Each side of a small robot's wheel carrier needs a bearing for the axle. Distances are from the robot's centre outward.

- Axle: stainless steel, Ø4, about 120 rpm, with 2.7 N on each bearing in normal running.
- Carrier: split along the axle's centre. Half-round beds of Ø6.64 run through a round chamber wall, whose outside is at 14.2 mm, and a flat wall from 16.3 to 18 mm. The space between the walls is free.
- Inside, an acetal gear's hub ends at 11.8 mm. On one side it turns against the bearing and pushes it outward, with some 12 N at worst.
- Outside, a wheel's hub begins at 18.4 mm on one side and a clip on the axle at 18.6 mm on the other. Neither may rub on the carrier. The wheel is on the gear's side, and can drift inward by 0.3 mm at most before the gear meets its pinion, whose play is counted in.
- Greased at assembly; splashed with soapy water.
- The robot takes two, so 200,000 a year.

The load is light: 2.7 N over 4 × 6.4 mm is 0.1 MPa, at a rubbing speed of 0.025 m/s. A greased plastic bush is ample. I choose nylon, because it runs against both steel and an acetal hub, and mould it.

The bush is 6.4 mm long, from 11.8 to 18.2 mm. Its inner end meets the gear's hub. Its outer end stands 0.2 mm proud of the carrier's wall, so a wheel that drifts inward touches the bush first. It can then push the bush back, whose flange has 0.3 mm to go to the chamber wall, but the gear stops the wheel at 18.4 − 0.3 = 18.1 mm, still 0.1 mm clear of the carrier.

The gear's thrust needs a shoulder. A flange, Ø9 × 1.8 mm, sits in the space between the two walls and bears on the flat one at 16.3 mm. The closed carrier traps it, so no press fit or glue is needed.

The bore is 4.25 mm, which leaves room for grease and for slight misalignment of the beds. Both ends have a lead-in. The mould parts at the flange, whose rim touches nothing, and the gate is there too.

The part in OpenSCAD (millimetres):

```openscad
/* Axle bush. Greased nylon between steel and acetal. Its flange lies between the carrier's chamber wall and flat wall, and takes the gear's thrust.
z = 0 is the bush's inner end, 11.8 mm from the robot's centre, and z runs outward. */

$fn = 96;
eps = 0.01;

THIN = 1.7;  // wall of the drive's mouldings
RUN = 0.25;
CHEEK_X = 18;
CROWN_BACK_X = -11.8;
AXLE_D = 4;
AXLE_BUSH_D = 6.6;
AXLE_BUSH_FLANGE = [9, 1.8];
AXLE_BUSH_END = CHEEK_X + 0.2;

// A bore with a lead-in at both ends.
module seat(d, z0, z1) {
    rotate_extrude()
        polygon([
            [0, z0 - eps],
            [d / 2 + 0.2, z0 - eps],
            [d / 2 + 0.2, z0],
            [d / 2, z0 + 0.3],
            [d / 2, z1 - 0.3],
            [d / 2 + 0.2, z1],
            [d / 2 + 0.2, z1 + eps],
            [0, z1 + eps]
        ]);
}

length = AXLE_BUSH_END + CROWN_BACK_X;
flange = CHEEK_X - THIN + CROWN_BACK_X;

difference() {
    union() {
        cylinder(d = AXLE_BUSH_D, h = length);
        translate([0, 0, flange - AXLE_BUSH_FLANGE[1]])
            cylinder(r1 = AXLE_BUSH_FLANGE[0] / 2 - 0.1, r2 = AXLE_BUSH_FLANGE[0] / 2, h = AXLE_BUSH_FLANGE[1]);
    }
    seat(AXLE_D + RUN, 0, length);
}
```
